Design a roller grill's drive-side end body. Count x outward from its food face, y from the front, z from the underside.

- Seven PTFE bushings, neck 30.2 mm, swelling 0.8 mm: z 124, y 66 to 294.6, pitch 38.1; a plate welded behind. A jam pulls one with 363 N.
- Gearmotor on the food side, sliding 8 mm down, 2 mm up: 8 mm shaft at y 47, z 43.7; M4 at y 23, 71, z 14.7, 52.7.
- M4 screws, (y, z): deck and rear wall (16.4, 32.4), (55, 66), (215, 66), (315, 66), (322, 12), (322, 46); guard brackets, standing at z 170, (51, 163.5), (313, 163.5).
- From below, (x, y): feet (32.5, 52), (32.5, 293); bottom cover (9, 30), (9, 301); removable outer cover (55.2, 25), (55.2, 172.5). From behind, (x, z): rear cap (9, 25), (9, 145).
- Heater terminals reach x 48. Their wires pass through the wall at y 237.5, z 25, in a grommet for a 14 mm hole.

Fat, daily washing; 3,000 yearly.

The body must hold the rollers in line, carry the motor and keep fat out, with one side open for assembly. I fold it from one blank of 0.8 mm stainless 430, laser cut and bent on a press brake, so wall, front, top, floor and rear flange need no dies.

It is 65 mm wide, which leaves room outside the terminals at 48 mm. The front corner slopes back 30 mm over the top 39 mm. A 14 mm lip under the top and a 6 mm lip at the front overlap the cover, which slides in behind them.

The roller holes are 31 mm, so a 30.2 mm neck can swell by its 0.8 mm. The motor's four screw slots and its 12 mm wide shaft slot all have 10 mm of travel, 8 down and 2 up. Deck and wall screws get 5 mm holes, to forgive the scatter of bends. The bracket screws get 6 mm holes for blind rivet nuts, which can be set from the food side.

CAD program (CadQuery, mm):

```python
"""Right housing."""

from math import hypot, radians, sqrt, tan
import cadquery as cq

DEPTH = 345
HOUSING_W, HOUSING_H = 65, 170
NOSE_D, NOSE_H = 30, 39
TOP_LIP = 14
FRONT_LIP = 6
SHEET = 0.8
THIN = 0.5
FLANGE, FLANGE_HOLE, SEAM = 16, 9, 0.2
NUT_HOLE = 5.4
CLEAR = 4.5
WIDE = 5
RIVET_D = 6
FOOT_IN = 52
BEND = 2 * SHEET
COVER_X = HOUSING_W - SHEET
KNEE_Z, EAVE_Z = HOUSING_H - NOSE_H, HOUSING_H - 2 * BEND
DECK_H, SKIRT_H, PANEL_SLOPE = 75, 8, 15
BACK_Y = 331
PANEL_RUN = (DECK_H - SKIRT_H) * tan(radians(PANEL_SLOPE))
ROLLERS = 7
ROLLER_PITCH = 38.1
ROLLER_FIRST = 66
ROLLER_Z = 124
BUSH_STEP_D = 30.2
BUSH_ROOM = 0.8  # in the holes of wall and bearing plate, for the PTFE to swell by 200 K
WALL_HOLE = BUSH_STEP_D + BUSH_ROOM
CHAIN_PITCH = 6.35
FRONT_RUN, REAR_RUN = 13 * CHAIN_PITCH, 41 * CHAIN_PITCH  # these wrap the drive sprocket by 121 degrees
SHAFT_D = 8
MOTOR_DROP = 10
MOTOR_POSTS = (48, 38)
TAKE_UP = 8
LET_OFF = 2
ROLLER_Y = [ROLLER_FIRST + ROLLER_PITCH * i for i in range(ROLLERS)]
BANK = ROLLER_Y[-1] - ROLLER_Y[0]
BANK_Y = ROLLER_FIRST + BANK / 2
DRIVE_Y = BANK_Y - (REAR_RUN**2 - FRONT_RUN**2) / (2 * BANK)
DRIVE_Z = ROLLER_Z - sqrt(FRONT_RUN**2 - (ROLLER_FIRST - DRIVE_Y) ** 2)
LUG_REACH = ROLLER_PITCH / 2
WIRES_AT = (ROLLER_Y[4] + LUG_REACH, 25)
GROMMET_HOLE = 14
GUARD_FOOT_Y = 323
BRACKET_L = 42
BRACKET_SCREW = 6.5
BRACKET_Y = (NOSE_D, GUARD_FOOT_Y - 31)
PANEL = cq.Location((0, THIN + PANEL_RUN / 2, (SKIRT_H + DECK_H) / 2), (1, 0, 0), 90 - PANEL_SLOPE)
PANEL_SCREW = (PANEL * cq.Location((0, -7, -FLANGE_HOLE))).toTuple()[0][1:]
DECK_SCREWS = [PANEL_SCREW, *((y, DECK_H - FLANGE_HOLE) for y in (55, 215, BACK_Y - FLANGE))]
BACK_SCREWS = [(BACK_Y - FLANGE_HOLE, z) for z in (12, 46)]
MOTOR_SCREWS = [(DRIVE_Y + i * MOTOR_POSTS[0] / 2, DRIVE_Z - MOTOR_DROP + k * MOTOR_POSTS[1] / 2) for i in (-1, 1) for k in (-1, 1)]
BRACKET_SCREWS = [(y + BRACKET_L / 2, HOUSING_H - BRACKET_SCREW) for y in BRACKET_Y]
BOTTOM_SCREWS = [(FLANGE_HOLE, y) for y in (30, BACK_Y - 30)]
COVER_SCREWS = [(COVER_X - FLANGE_HOLE, y) for y in (25, DEPTH / 2)]
FEET = [(HOUSING_W / 2, y) for y in (FOOT_IN, DEPTH - FOOT_IN)]
CAP_SCREW_X, CAP_SCREW_Z = (FLANGE_HOLE, COVER_X - FLANGE_HOLE), (25, HOUSING_H - 25)


def folded(plane, corners, start, end, t=SHEET):
    """Sheet on the left of the line through corners, bent to an inside radius t, from start to end along the third axis."""
    way = -1 if plane == "XZ" else 1  # the normal of XZ is -Y
    outer = [cq.Vector(x, y, 0) for x, y in corners]
    left = [cq.Vector(0, 0, 1).cross((b - a).normalized()) for a, b in zip(outer, outer[1:])]
    left = [left[0], *left, left[-1]]
    inner = [p + (m + n) * (t / (1 + m.dot(n))) for p, m, n in zip(outer, left, left[1:])]
    outline = [(p.x, p.y) for p in outer + inner[::-1]]
    strip = cq.Workplane(plane).workplane(offset=way * start).polyline(outline).close().extrude(way * (end - start))

    def edge_at(p):
        middle = cq.Plane.named(plane).toWorldCoords((p.x, p.y, way * (start + end) / 2))
        return cq.selectors.NearestToPointSelector(middle.toTuple())

    for outside, inside in zip(outer[1:-1], inner[1:-1]):
        strip = strip.edges(edge_at(inside)).fillet(t)
        strip = strip.edges(edge_at(outside)).fillet(2 * t)
    return strip


def housing():
    """Wall, front, top with its sloping nose, floor and rear flange, folded from one blank. The edges of wall and cover back the nose."""
    back = DEPTH - SHEET
    nose = cq.Plane((0, 0, KNEE_Z), (1, 0, 0), (0, -NOSE_H, NOSE_D))
    nose_l = hypot(NOSE_D, NOSE_H)
    top_from = NOSE_D + BEND * NOSE_H / (nose_l + NOSE_D)
    box = (
        cq.Workplane("YZ")
        .polyline([(BEND, BEND), (back - BEND, BEND), (back - BEND, HOUSING_H - BEND), (NOSE_D, HOUSING_H - BEND), (BEND, KNEE_Z)])
        .close()
        .extrude(SHEET)
    )
    box = box.union(folded("XY", [(0, FLANGE), (0, 0), (HOUSING_W, 0), (HOUSING_W, FRONT_LIP)], BEND, KNEE_Z - 2 * SEAM))
    box = box.union(folded("XZ", [(HOUSING_W, HOUSING_H - TOP_LIP), (HOUSING_W, HOUSING_H), (0, HOUSING_H), (0, KNEE_Z)], top_from, back - BEND))
    box = box.union(folded("YZ", [(2 * NOSE_D, HOUSING_H), (NOSE_D, HOUSING_H), (NOSE_D / 2, HOUSING_H - NOSE_H / 2)], BEND, HOUSING_W - BEND))
    box = box.union(cq.Workplane(nose).moveTo(0, SEAM * 2).rect(HOUSING_W, nose_l - 3, centered=False).extrude(-SHEET))
    box = box.union(folded("XZ", [(0, FLANGE), (0, 0), (COVER_X - SHEET, 0)], BEND, back - BEND))
    box = box.union(folded("XY", [(FLANGE, back), (0, back), (0, back - FLANGE)], BEND, HOUSING_H - TOP_LIP - SHEET))
    box = box.union(
        cq.Workplane("YZ", origin=(COVER_X, 0, 0))
        .polyline([(top_from, HOUSING_H - BEND), (NOSE_D - (TOP_LIP - BEND) * NOSE_D / NOSE_H, HOUSING_H - TOP_LIP), (top_from, HOUSING_H - TOP_LIP)])
        .close()
        .extrude(SHEET)
    )
    box = box.cut(
        cq.Workplane("YZ", origin=(COVER_X, 0, 0))
        .polyline([(back - BEND, HOUSING_H - BEND), (back - TOP_LIP, HOUSING_H - TOP_LIP), (back, HOUSING_H - TOP_LIP)])
        .close()
        .extrude(SHEET)
    )
    box = box.union(folded("XZ", [(HOUSING_W, EAVE_Z), (HOUSING_W, HOUSING_H), (0, HOUSING_H), (0, EAVE_Z)], back - TOP_LIP, DEPTH))  # eave over the rear cap
    wall_holes = (
        cq.Workplane("YZ")
        .pushPoints([(y, ROLLER_Z) for y in ROLLER_Y])
        .circle(WALL_HOLE / 2)
        .pushPoints(BRACKET_SCREWS)
        .circle(RIVET_D / 2)
        .pushPoints(DECK_SCREWS + BACK_SCREWS)
        .circle(WIDE / 2)
        .pushPoints([WIRES_AT])
        .circle(GROMMET_HOLE / 2)
        .extrude(SHEET)
    )
    floor_holes = (
        cq.Workplane("XY")
        .pushPoints(BOTTOM_SCREWS + FEET)
        .circle(NUT_HOLE / 2)
        .pushPoints(COVER_SCREWS)
        .circle(WIDE / 2)
        .extrude(SHEET)
    )
    cap_holes = (
        cq.Workplane("XZ", origin=(0, back, 0))
        .pushPoints([(CAP_SCREW_X[0], z) for z in CAP_SCREW_Z])
        .circle(NUT_HOLE / 2)
        .extrude(SHEET)
    )
    return box.cut(wall_holes).cut(floor_holes).cut(cap_holes)


# the motor slides down these slots to tension the chain
slots = (
    cq.Workplane("YZ", origin=(0, 0, (LET_OFF - TAKE_UP) / 2))
    .pushPoints(MOTOR_SCREWS)
    .slot2D(TAKE_UP + LET_OFF + CLEAR, CLEAR, 90)
    .pushPoints([(DRIVE_Y, DRIVE_Z)])
    .slot2D(TAKE_UP + LET_OFF + SHAFT_D + 4, SHAFT_D + 4, 90)
    .extrude(SHEET)
)

result = housing().cut(slots)
```
